Please design the short shaft that joins a bevel gear to the input of a hollow reducer inside a robot wrist.

The datum is the point where the two bevel gears' axes meet; distances run toward the reducer. The gear has a 30 mm bore with a keyway for an 8 by 7 by 28 key, and its back face is at 66 mm. A shim, nominally 1 mm thick and with a 30.2 mm bore, lies behind it to set the mesh. The reducer's input shaft has a 50 mm bore with a keyway for a 14 by 9 by 36 key. That bore opens at 74 mm and is 60 mm deep. From 53 mm on, everything turns inside the reducer's 68 mm bore.

The shaft has no bearing of its own and relies on the input. It carries 84 N m at peak, reversing, at up to 1,350 rpm, in grease. Yearly need: 150.

With no bearing of its own, the stub must grip the reducer's input well and hold the gear true. Both seats are therefore ground in one holding.

The large end is 50.03 mm, pressed 46 mm into the bore. The small end is 30.012 mm and 33 mm long, for gear and shim. Between them stands a 58 mm collar from 67 to 74 mm. One side stops against the input's end, the other backs the shim, so the mesh is set from a firm face. In the 68 mm bore the collar keeps 5 mm all round.

A grinding wheel can't leave a sharp corner where the small seat meets the collar. The shim clears the seat by only 0.09 mm all round and would ride on the wheel's radius. The seat therefore has a relief against the collar, 2 mm wide and 0.3 mm deep. Its corners, square in the model, are turned with radii of 0.3 mm at most. The 29.4 mm left there is more than the 26 mm under the small key.

Keyseats for the two given keys are milled in line, centred at 50.5 and 96 mm.

The torque is small for these diameters: 84 N m on the 26 mm left under the small key gives about 24 MPa. The bores set the sizes. I choose 42CrMo4 because its keyseat edges stand reversing better than plain steel.

CAD program (OpenSCAD, mm):

```openscad
// Bend stub.

$fn = 180;

LEAD_IN = 0.5;  // chamfer on turned ends
SEAT = 0.012;
SMALL_PRESS = 0.03;
SHIM = 1;  // laminated; peeled in steps of 0.05 to set a bearing or the mesh of a mitre pair

// DIN 6885 A: width, height, sunk in the shaft, length
BEND_KEY = [8, 7, 4, 28];
LONG_KEY = [14, 9, 5.5, 36];
ROLL_SHAFT = 50;
BEND_FACE = -58;

BEND_MITRE_BORE = 30;
BEND_MITRE_BACK = 66;  // from the apex
STUB_COLLAR = 58;
STUB_RELIEF = [29.4, 2];  // in the small seat, against the collar: diameter, width; corner radii 0.3 at most, so that the shim lies flat
STUB_SPAN = [34, 120];
WRIST_INPUT_FROM = 16;

module stub_profile() {
    seat = (BEND_MITRE_BORE + SEAT) / 2;
    relief = STUB_RELIEF[0] / 2;
    collar = STUB_COLLAR / 2;
    press = (ROLL_SHAFT + SMALL_PRESS) / 2;
    collar_from = BEND_MITRE_BACK + SHIM;
    collar_to = WRIST_INPUT_FROM - BEND_FACE;

    polygon([
        [0, STUB_SPAN[0]],
        [seat - LEAD_IN, STUB_SPAN[0]],
        [seat, STUB_SPAN[0] + LEAD_IN],
        [seat, collar_from - STUB_RELIEF[1]],
        [relief, collar_from - STUB_RELIEF[1]],
        [relief, collar_from],
        [collar - LEAD_IN, collar_from],
        [collar, collar_from + LEAD_IN],
        [collar, collar_to - LEAD_IN],
        [collar - LEAD_IN, collar_to],
        [press, collar_to],
        [press, STUB_SPAN[1] - LEAD_IN],
        [press - LEAD_IN, STUB_SPAN[1]],
        [0, STUB_SPAN[1]]
    ]);
}

module keyseat(d, key, z) {
    width = key[0];
    height = key[1];
    sunk = key[2];
    length = key[3];

    translate([d / 2 - sunk, 0, z])
        rotate([0, 90, 0])
            linear_extrude(height)
                hull()
                    for (side = [-1, 1])
                        translate([side * (length - width) / 2, 0])
                            circle(d = width);
}

difference() {
    rotate_extrude() stub_profile();
    keyseat(BEND_MITRE_BORE, BEND_KEY, 50.5);
    keyseat(ROLL_SHAFT, LONG_KEY, 96);
}
```
